- Outlet of a hot water faucet for tea.
- Datum: the flat on the faucet body where the spout starts; lengths run downward from it.
- Faucet body: 22 mm round, its flat 17 mm long and 9.2 mm across, with an 8.5 mm hole into a valve room 3 mm behind the flat. Nothing may stick into that room.
- A 0.8 mm steel clip with a 14.3 mm hole has its upper face at 8.2 mm. It must be trapped there, and come off when the cap does.
- Bought aerator cap: M14x1 female thread, 7.5 mm deep, screwed up against the clip.
- Water at up to 96 °C; 6.2 bar if the aerator clogs.
- Drinking water.
- 4,000 a year.

Stainless 304 bar, turned and bored on a lathe, suits hot drinking water, and the part is round all over.

At the top a spigot 8.42 mm across enters the body's hole with 0.04 mm of gap all round, for silver brazing. It is 2.4 mm long and so ends 0.6 mm short of the valve room. If the aerator clogs, 6.2 bar pushes on it with 0.62 × 56 = 35 N; over 63 mm² of braze that is about 0.6 MPa.

Below the flat the spout is 16 mm across, then widens to an 18 mm collar whose lower face lies at 8.2 mm. The clip cannot pass the collar, and the aerator cap holds it up from below, so no other fastener is needed.

The M14x1 thread ends in a relief 2 mm long, which lets the cap run right up to the clip. The bore is 6.5 mm, and the whole piece is 18.4 mm long.

The part in CadQuery (millimetres):

```python
"""Spout: z = 0 is the flat, and z points up. CLIP_Y (the clip's lower face) and SPOUT_END are measured from the faucet body's axis, 10 mm above the flat."""

import cadquery as cq

T = 0.8
FLAT = 10
SPOUT_BORE = 6.5
SPIGOT_D = 8.5
SPIGOT_H = 2.4
CLIP_Y = -19
SPOUT_M = 14
SPOUT_END = -26


def spout_profile():
    clip, end, m, spigot, bore = CLIP_Y + T + FLAT, SPOUT_END + FLAT, SPOUT_M / 2, SPIGOT_D / 2 - 0.04, SPOUT_BORE / 2
    return [(bore, SPIGOT_H), (bore, end), (m - 0.7, end), (m, end + 0.7), (m, clip - 2), (m - 0.75, clip - 2), (m - 0.75, clip), (9, clip), (9, clip + 3.5),
            (8, clip + 3.5), (8, 0), (spigot, 0), (spigot, SPIGOT_H)]


spout = cq.Workplane("XZ").polyline(spout_profile()).close().revolve(360, (0, 0, 0), (0, 1, 0))

result = spout
```
